- Service door at the back of an operator's desk, which holds a computer and a monitor that give off 90 W together. There is no fan.
- It closes an opening 980 wide and 1,200 high in a 2 mm steel wall, and lies on the wall's outside.
- Two hinges at the left, seen from inside, made for a door 20 deep. Their leaves lie on the door's face, with M6 screws 511 left of the middle, 16 above and below points 450 up and down.
- A quarter-turn lock for a 22 hole. Its tongue reaches 45 from the lock's middle and grips behind the wall.
- An M6 earth point is needed inside.
- Workshop air with glass dust. 30 a year.

A flat sheet of this size would flap, so all four edges are folded in by 20. That stiffens it and gives the depth that the hinges expect. In 2 mm DC01, laser cut and folded, the pan weighs about 22 kg.

It measures 1,060 x 1,260 and laps the opening by 40 at the sides and 30 above and below. The folds stop 6 short of the corners, so they don't collide.

The 90 W leave by natural draught. Two fields of twelve slots, 110 x 6, lie 910 apart, one low and one high, with about 7,800 mm² each.

Through open slots the draught would carry glass dust in to the computer. So each field has a washable filter mat on the inside, in a magnetic frame of 430 x 106, which laps the slots by 20 all round and needs no holes. The program draws the sheet alone, with open slots; both mats must be in place before the door goes into use. The mats slow the draught, but at 5 W/m²K the door's 1.3 m² alone sheds the 90 W with the desk about 14 K warmer than the room.

A 2 mm sheet is too thin for M6 threads, so five 8.7 holes take clinch nuts: four for the hinges and one for the earth. The lock sits 465 right of the middle, where its tongue passes the opening's edge by 20.

The part in FreeCAD (millimetres):

```python
"""Console door. Vented service door"""

import FreeCAD as App
import Part
from FreeCAD import Vector

SIDES = (1, -1)
SHEET = 2
CLINCH_HOLE = 8.7
DOOR, DOOR_Z, DOOR_EARTH, LOCK_X = (1060, 1260, 20), 805, (-460, -100), 465
HINGE_X = -538
HINGES_Z = (DOOR_Z - 450, DOOR_Z + 450)
LEAF_SCREWS = [(27, s * 16) for s in SIDES]
BUTTON_HOLE = 22.5


def drill(points, d, depth):
    return [Part.makeCylinder(d / 2, depth, Vector(x, y, 0)) for x, y in points]


def block(w, l, bottom, top, r):
    """A block of half sizes w and l, its two bottom edges along y rounded."""
    box = Part.makeBox(2 * w, 2 * l, top - bottom, Vector(-w, -l, bottom))
    edges = [e for e in box.Edges
             if abs(e.CenterOfMass.z - bottom) < 1e-6 and abs(e.CenterOfMass.y) < 1e-6]
    return box.makeFillet(r, edges)


def folded(w, l, depth, t):
    """A sheet along y with its two long edges folded up, inner bend radius t."""
    return block(w, l, 0, depth, 2 * t).cut(block(w - t, l, t, depth, t))


def slot(x, y, length, width, depth):
    a, r = (length - width) / 2, width / 2
    wire = Part.Wire([
        Part.LineSegment(Vector(x - a, y - r, 0), Vector(x + a, y - r, 0)).toShape(),
        Part.Arc(Vector(x + a, y - r, 0), Vector(x + a + r, y, 0), Vector(x + a, y + r, 0)).toShape(),
        Part.LineSegment(Vector(x + a, y + r, 0), Vector(x - a, y + r, 0)).toShape(),
        Part.Arc(Vector(x - a, y + r, 0), Vector(x - a - r, y, 0), Vector(x - a, y - r, 0)).toShape(),
    ])
    return Part.Face(wire).extrude(Vector(0, 0, depth))


LEAF_NUTS = [(HINGE_X + a, z + b) for z in HINGES_Z for a, b in LEAF_SCREWS]
DOOR_NUTS = [(x, z - DOOR_Z) for x, z in LEAF_NUTS] + [DOOR_EARTH]


def pan(width, height, depth):
    """A sheet on z = 0 with its four edges folded up."""
    w, h = width / 2, height / 2
    sides = folded(w, h - 3 * SHEET, depth, SHEET)
    ends = folded(h, w - 3 * SHEET, depth, SHEET).rotated(Vector(0, 0, 0), Vector(0, 0, 1), 90)
    return sides.fuse(ends).removeSplitter()


part = pan(*DOOR)
# Each field of slots needs a washable filter mat on the inside, in a magnetic frame of 430 x 106. The mats are left out
cuts = [slot(x, field + y, 110, 6, SHEET)
        for field in (-455, 455) for x in (-140, 0, 140) for y in (-30, -10, 10, 30)]
cuts += drill(DOOR_NUTS, CLINCH_HOLE, SHEET)
cuts += drill([(LOCK_X, 0)], BUTTON_HOLE, SHEET)

result = part.cut(cuts)
Part.show(result)
```
